The control panel of a rack power strip is a painted steel wall with raw cut-outs, and a printed face must cover it. With x from the case's middle and z from its underside, the free field is x 75 to 218, z 1.6 to 43, curved above 41.4. In it lie a display lens of 41.2 x 33.2 at (159, 22), 0.25 proud of the wall; four 9.5 mm keys in 10.4 holes at x 191.2 and 204.8, z 11.5 and 27.5; USB-A sockets of 13.1 x 5.7 at x 93.5, z 8.4 and 18.2; a USB-B socket of 14 x 13 with a mouth of 8.45 x 7.78 at (111.5, 11.8); a DE-9 plug at (101.7, 30.3) with hexagon jack screws, 5.5 over corners, 25 apart; and 2.5 pinholes at x 123.6, z 17 and 26. Fingers and plugs rub on it; 4,000 yearly.

Polycarbonate film stands rubbing and takes print, and a steel-rule die cuts it cheaply. I back it with adhesive and make the two together 0.25 mm thick, so the display's lens ends flush with it. The outline is 139 x 40, and its top 0.6 mm overhangs the bend. Its 2 mm corners lift less easily than sharp ones.

The window is 42 x 34, a gap of 0.4 round the lens. The key holes match the wall's 10.4. The pinholes are 3 mm, wider than those in the steel, so a slightly shifted film doesn't close them. One opening of 31.5 x 11 clears the serial plug and both jack screws. At the USB-B socket I go the other way: 12.8 x 11.8 is smaller than the socket, so the film hides its rim and the gap in the wall, yet clears the mouth.

Every web is at least 3 mm wide, which the die needs and which keeps the film from tearing when it is laid.

The model, in OpenSCAD:

```openscad
// Front overlay, drawn lying flat: x is the case's x, y is the height above its underside, and the glued back is z = 0.

$fn = 96;

HEIGHT = 44;
PANEL_AT = [147.5, HEIGHT / 2];
PANEL = [139, 40];
FILM_T = 0.25;
FILM_R = 2;
DISPLAY_AT = [159, HEIGHT / 2];
WINDOW = [42, 34];
KEYS = [for (x = [191.2, 204.8], z = [27.5, 11.5]) [x, z]];
KEY_HOLE = 10.4;
SERIAL_AT = [101.7, 30.3];
USB_A_ATS = [[93.5, 18.2], [93.5, 8.4]];
USB_A = [13.1, 5.7];  // USB type A socket
USB_B_AT = [111.5, 11.8];
FILM_USB_B = [12.8, 11.8];
PLAY = 0.8;  // of a cut-out round a socket, before paint
STATUS_AT = [123.6, 26];
RESET_AT = [123.6, 17];
FILM_PINHOLE_D = 3;  // wider than the holes behind them
FILM_SERIAL = [31.5, 11];
FILM_SERIAL_R = 4;

function grown(size, by = PLAY) = [size[0] + by, size[1] + by];

module rounded_rect(size, r) {
    offset(r = r) square(grown(size, -2 * r), center = true);
}

module rects(places, size) {
    for (at = places) translate(at) square(size, center = true);
}

module holes(places, d) {
    for (at = places) translate(at) circle(d = d);
}

module film() {
    linear_extrude(FILM_T) difference() {
        translate(PANEL_AT) rounded_rect(PANEL, FILM_R);

        rects([DISPLAY_AT], WINDOW);
        rects(USB_A_ATS, grown(USB_A));
        rects([USB_B_AT], FILM_USB_B);

        holes(KEYS, KEY_HOLE);
        holes([STATUS_AT, RESET_AT], FILM_PINHOLE_D);

        translate(SERIAL_AT) rounded_rect(FILM_SERIAL, FILM_SERIAL_R);
    }
}

film();
```
